A satellite module, 17 x 12 x 5 mm, has to sit under the sloping roof of a quadcopter's tail with its aerial facing the sky, and this lid holds it there. The roof has an opening of 19.6 x 14.2 mm in a wall 1.8 to 1.9 mm thick. From the opening's centre, the flat of the roof runs 8.7 mm up the slope, where it is about 30 mm wide, and 8.7 mm down, where it is 25.9 mm wide. The lid goes in and out by hand, must survive knocks and mustn't block the signal. Yearly need: 1,500.

A lid that snaps in by hand wants a springy material, and the signal wants a plastic. TPU gives both, and its barbs can be stripped out of the mould without slides.

A plate 1.2 mm thick covers the roof round the opening. It is 17.1 mm long and narrows from 29.4 to 24.8 mm, as the roof does. Eleven ribs, 0.9 mm high, run down its outside.

Below it a skirt of 19.5 x 14.1 mm fits the opening and reaches 4.6 mm down. Its pocket takes the module with 0.15 mm to spare on each side, so the aerial lies directly under the plate. The pocket is open below and doesn't grip the module, so the module is glued in. A barb on each of the short sides starts 1.9 mm under the plate, just behind the wall, and catches it by 0.4 mm.

The model, in CadQuery:

```python
"""Tail lid."""

import math
import cadquery as cq

LID_T = 1.2
LID_RIB = 0.9
LID = [(12.4, 8.6), (14.7, -8.5)]
LID_R = 2
LID_RIBS, LID_PITCH = 11, 2.15
LID_SKIRT = (19.6, 14.2, 4.6)
GPS = (17, 12, 5)
SIDES = (1, -1)


def both_sides(half):
    """An outline from its half at +x."""
    return [*half, *[(-x, y) for x, y in reversed(half) if x]]


wide, long, deep = LID_SKIRT
lid = cq.Workplane("XY").polyline(both_sides(LID)).close().extrude(LID_T).edges("|Z").fillet(LID_R)

for k in range(LID_RIBS):  # toward +y, down the slope, the ribs close up into three groups
    x = (k - LID_RIBS // 2) * LID_PITCH
    kink = 0 if abs(k - LID_RIBS // 2) < 2 else math.copysign(1, x)
    path = [(x * 1.08, -7.2), (x * 0.86, 1.5), (x * 0.86 + kink, 4), (x * 0.86 + kink, 7.4)]
    outline = [*[(u + 0.45, v) for u, v in path], *[(u - 0.45, v) for u, v in reversed(path)]]
    lid = lid.union(cq.Workplane("XY").workplane(offset=LID_T).polyline(outline).close().extrude(LID_RIB))

skirt = cq.Workplane("XY").rect(wide - 0.1, long - 0.1).extrude(-deep).edges("|Z").fillet(0.5)
lid = lid.union(skirt)

for side in SIDES:  # barbs behind the housing's wall
    root = wide / 2 - 0.5
    barb = [(side * root, -1.9), (side * (root + 0.9), -1.9), (side * root, -deep + 0.5)]
    lid = lid.union(cq.Workplane("XZ").polyline(barb).close().extrude(4, both=True))

lid = lid.cut(cq.Workplane("XY").rect(GPS[0] + 0.3, GPS[1] + 0.3).extrude(-deep))

result = lid
```
